In a servo's gearbox this wheel takes the drive from the motor and passes it to a steel pinion on the same axis. Heights are from the deck below.

- The motor's pinion has 10 teeth of module 0.3, 20 degrees, shift 0.35, and is 9.1 mm away. Reduction 5 : 1.
- The two axes are machined from opposite sides of the housing, so their distance varies more than usual.
- The steel pinion has 12 teeth of module 0.3, shift 0.2. Its end is turned down to 3.63 mm, from 0.1 to 1.2 mm high, which leaves stub teeth for the drive.
- Torque up to 0.13 N m; about 4,900 rpm.
- The wheel slides in sideways through a slot 1.5 mm high. Fixed walls stand 7.95 mm from its axis.
- Greased, indoors.
- 3,000 a year.

The walls at 7.95 mm decide the size. Fifty teeth of module 0.3 give 5 : 1 and a wheel 15.6 mm across, which leaves 0.15 mm. It is 1 mm thick, so it passes the 1.5 mm slot with room above and below.

The tooth force is only 0.13 N m / 7.5 mm = 17 N, so brass is strong enough. The blank is turned and reamed, then hobbed on that bore to keep the teeth true to it. The teeth are cut 0.05 mm thin, because the mesh would bind if the two axes came out a little close.

The pinion's stub teeth press into twelve slots, broached from a 3.1 mm bore out to 3.6 mm. The torque puts about 78 N on the slots' flanks. Each is 0.25 mm high and bears over about 0.8 mm, so the pressure is near 32 MPa and the joint doesn't depend on the press fit.

CAD program (FreeCAD, mm):

```python
"""Low wheel. Heights are from its underside, which runs 0.2 above the deck."""

import FreeCAD as App
import Part
from FreeCAD import Vector
from math import acos, cos, pi, radians, sin, tan

EDGE = 0.1
BACKLASH = 0.01  # off the steel pinion's tooth thickness, and so off the width of its slots in this wheel
MOTOR_BACKLASH = 0.05  # off the low wheel's teeth: the motor sits in a bore that is cut from the other side of the case


class Teeth:
    def __init__(self, module, count, shift=0, pressure_angle=20, backlash=BACKLASH):
        self.module = module
        self.count = count
        self.shift = shift
        self.pressure_angle = pressure_angle
        self.backlash = backlash

    @property
    def tip_d(self):
        return round(self.module * (self.count + 2 + 2 * self.shift), 3)

    @property
    def root_d(self):
        return round(self.module * (self.count - 2.5 + 2 * self.shift), 3)


LOW_WHEEL = Teeth(0.3, 50, backlash=MOTOR_BACKLASH)
LOW_PINION = Teeth(0.3, 12, 0.2)
LOW_WHEEL_T = 1
LOW_SPIGOT_D = 3.6
LOW_PILOT_D = 3.1


def polar(r, angle):
    return Vector(r * cos(angle), r * sin(angle), 0)


def spline(points):
    curve = Part.BSplineCurve()
    curve.interpolate(points)
    return curve.toShape()


def gear_outline(teeth):
    """Involute spur teeth, the first on +x."""
    alpha, step = radians(teeth.pressure_angle), 2 * pi / teeth.count
    pitch_r, tip_r, root_r = teeth.module * teeth.count / 2, teeth.tip_d / 2, teeth.root_d / 2
    base_r = pitch_r * cos(alpha)
    thickness = teeth.module * (pi / 2 + 2 * teeth.shift * tan(alpha)) - teeth.backlash
    start_r = max(base_r, root_r)
    radii = [start_r + (tip_r - start_r) * (k / 4) ** 1.5 for k in range(5)]
    flank = [(r, thickness / 2 / pitch_r + tan(alpha) - alpha - tan(acos(base_r / r)) + acos(base_r / r)) for r in radii]
    tip_half, root_half = flank[-1][1], flank[0][1]
    edges = []
    for centre in (k * step for k in range(teeth.count)):
        rising = [polar(r, centre - half) for r, half in flank]
        falling = [polar(r, centre + half) for r, half in reversed(flank)]
        if root_r < base_r:
            edges.append(Part.makeLine(polar(root_r, centre - root_half), rising[0]))
        edges.append(spline(rising))
        edges.append(Part.Arc(*[polar(tip_r, centre + a) for a in (-tip_half, 0, tip_half)]).toShape())
        edges.append(spline(falling))
        if root_r < base_r:
            edges.append(Part.makeLine(falling[-1], polar(root_r, centre + root_half)))
        edges.append(Part.Arc(*[polar(root_r, centre + a) for a in (root_half, step / 2, step - root_half)]).toShape())
    return Part.Face(Part.Wire(edges))


def keyed_bore(teeth, spigot_d, thickness):
    """The hole in a wheel that takes the stub teeth of its pinion; their flanks carry the torque."""
    spigot = Part.makeCylinder(spigot_d / 2, thickness)
    # the cylinder's seam goes between two teeth
    spigot.rotate(Vector(0, 0, 0), Vector(0, 0, 1), 180 / teeth.count)
    return gear_outline(teeth).extrude(Vector(0, 0, thickness)).common(spigot)


def turned(*profile):
    """A round piece, from the (diameter, height) corners of its half section."""
    points = [Vector(d / 2, 0, z) for d, z in profile]
    section = Part.Face(Part.makePolygon(points + points[:1]))
    return section.revolve(Vector(0, 0, 0), Vector(0, 0, 1), 360)


def pilot_bore(bore, length, edge=EDGE):
    """A plain bore with both edges broken."""
    return turned((0, 0), (bore + 2 * edge, 0), (bore, edge), (bore, length - edge), (bore + 2 * edge, length), (0, length))


wheel = gear_outline(LOW_WHEEL).extrude(Vector(0, 0, LOW_WHEEL_T))
wheel = wheel.cut(pilot_bore(LOW_PILOT_D, LOW_WHEEL_T))
wheel = wheel.cut(keyed_bore(LOW_PINION, LOW_SPIGOT_D, LOW_WHEEL_T))

result = wheel.removeSplitter()
Part.show(result)
```
